- Needed: 3,000 a year, one for each pump motor (three phases, two poles, 380 V, 50 Hz, 3.85 kW).
- Job: carry the winding and lead its magnetic flux, at about 1.5 T.
- Frame: a Ø160 H7 bore with a stop at the pump end. The fit alone must hold the peak torque of 29 N m.
- Rotor: Ø83.2 × 130 mm, level with this part at both ends, 0.4 mm clear all round.
- Winding: 220 turns a phase, laid in 24 equal slots of 55 wires, each wire Ø1.0 mm.
- Insulation: each slot is lined with 0.3 mm film and closed toward the rotor by a wedge 5.4 mm wide and 0.8 mm thick. Liners and wedges slide in from the end.
- The wound core is varnished and baked as a whole.

The core has to carry alternating flux with little loss, so it is a stack of 0.5 mm electrical steel sheets, stamped and interlocked; thin sheets keep eddy currents small. Its outside is ground to Ø160.1 mm, 0.05 to 0.11 mm tight in the frame.

- **Yoke:** 380 / (4.44 × 50 × 220) gives 7.8 mWb a pole. Half of it goes each way round, through 20.4 mm of iron: 3.9 mWb / (20.4 × 130 mm) is about 1.5 T.
- **Teeth:** the slots widen outward from 6 to 9.2 mm, so the teeth between them stay about 5.2 mm wide and the flux is not pinched at one end.
- **Slot room:** liner and wedge leave about 107 mm², in which 55 wires put 43 mm² of copper.
- **Slot mouth:** 3 mm lets the wires in, yet holds back the 5.4 mm wedge.
- The slots run straight, so liners and wedges slide in.

The part in build123d (millimetres):

```python
"""Stator core."""

from build123d import *

STATOR_PRESS = 0.1
CORE_L = 130
CORE_D = 160
CORE_BORE = 84
SLOTS, SLOT_MOUTH, SLOT_FROM, SLOT_TO, SLOT_NARROW, SLOT_WIDE = 24, 3, 43, 55, 6, 9.2


def across(x):
    """The plane square to the shaft at x."""
    return Plane.YZ.offset(x)


def slot_section(inset=0.0, start=SLOT_FROM):
    """A round-bottomed stator slot between parallel teeth, lying along u."""
    narrow = (SLOT_NARROW + (SLOT_WIDE - SLOT_NARROW) * (start - SLOT_FROM) / (SLOT_TO - SLOT_FROM)) / 2 - inset
    wide = SLOT_WIDE / 2 - inset
    with BuildSketch() as slot:
        with BuildLine():
            Polyline((SLOT_TO, wide), (start, narrow), (start, -narrow), (SLOT_TO, -wide))
            ThreePointArc((SLOT_TO, -wide), (SLOT_TO + wide, 0), (SLOT_TO, wide))
        make_face()
    return slot.sketch


stock = 0

slot = slot_section()
with BuildPart() as core:
    with BuildSketch(across(0)):
        Circle((CORE_D + STATOR_PRESS) / 2 + stock)
        Circle(CORE_BORE / 2, mode=Mode.SUBTRACT)
        with PolarLocations(0, SLOTS):
            add(slot, mode=Mode.SUBTRACT)
        with PolarLocations(CORE_BORE / 2, SLOTS):
            Rectangle(4, SLOT_MOUTH, mode=Mode.SUBTRACT)
    extrude(amount=CORE_L)

result = core.part
```
